A micrometer moves the solder needle's arm up and down beside the iron. The arm screws into the micrometer's spindle, but its stud is longer than the spindle's thread is deep. I need the piece that fills the gap, so that the arm's shoulder seats firmly, and that fingers can hold while the arm is screwed in.

Take the arm's axis as datum. The arm has a 5 mm diameter shoulder with an M3 stud standing 12 mm out of it. The spindle's end is also 5 mm in diameter, tapped M3, 8 mm deep; at least 5 mm of thread must engage. The piece is clamped between shoulder and spindle, at whatever angle it happens to end up.

Over its 13 mm travel it passes a fixed plate whose straight edge stands 10 mm from the axis. The wire pushes along the arm with 20 N at worst. Warm, with some flux. We build 300 a year.

A flat block does this: 18 x 10 mm, with a 3.4 mm hole in the middle for the stud. The long sides give two fingers a hold.

Its thickness follows from the stud. At 6 mm, the remaining 6 mm of stud engage the spindle without reaching the bottom of its 8 mm thread.

The corners matter, because the block may be clamped at any angle. Square ones would reach 10.3 mm from the axis and strike the plate's edge; rounded to 2 mm they reach 9.6 mm.

On the ring between the 5 mm shoulder and the hole, about 10.6 mm², the 20 N adds at most 2 N/mm² to the clamping. Aluminium 6061 carries that easily and keeps the arm light. It is milled from plate.

CAD program (build123d, mm):

```python
"""Arm bracket. The arm's axis stands upright at x = -30, y = 0; its shoulder seats at z = 17, the micrometer's spindle at z = 23."""

from build123d import *

X, Y, Z = (1, 0, 0), (0, 1, 0), (0, 0, 1)
CUT = Mode.SUBTRACT
STANDING = (Align.CENTER, Align.CENTER, Align.MIN)
CLEARANCE = {2: 2.4, 3: 3.4, 4: 4.5, 5: 5.5, 6: 6.6, 8: 9}
NEEDLE_T = -30


def frame(origin, x_dir=X, z_dir=Z):
    return Plane(origin, x_dir=x_dir, z_dir=z_dir).location


def pointing(origin, z_dir):
    return frame(origin, Y if abs(z_dir[0]) > 0.5 else X, z_dir)


def boss(d, length, way, *starts, mode=Mode.ADD):
    with Locations(*[pointing(p, way) for p in starts]):
        Cylinder(d / 2, length, align=STANDING, mode=mode)


def bore(d, depth, way, *starts):
    boss(d, depth, way, *starts, mode=CUT)


def outline(corners):
    """A sketch through corners (a, b), or (a, b, radius) where they are rounded."""
    with BuildSketch(mode=Mode.PRIVATE) as sketch:
        Polygon(*[c[:2] for c in corners], align=None)
        for a, b, radius in (c for c in corners if len(c) == 3):
            fillet(sketch.vertices().sort_by_distance((a, b, 0))[0], radius)
    return sketch.sketch


def rounded(a, b, radius):
    return outline([(a[0], b[0], radius), (a[1], b[0], radius), (a[1], b[1], radius), (a[0], b[1], radius)])


def prism(sketch, way, span, mode=Mode.ADD):
    """Extrudes a sketch along X (drawn in y, z), Y (in x, z) or Z (in x, y)."""
    plane = {X: Plane.YZ.offset(span[0]), Y: Plane.XZ.offset(-span[0]), Z: Plane.XY.offset(span[0])}[way]
    extrude(plane * sketch, amount=span[1] - span[0], dir=way, mode=mode)


with BuildPart() as bracket:
    prism(rounded((-39, -21), (-5, 5), 2), Z, (17, 23))
    bore(CLEARANCE[3], 6, Z, (NEEDLE_T, 0, 17))

result = bracket.part
```
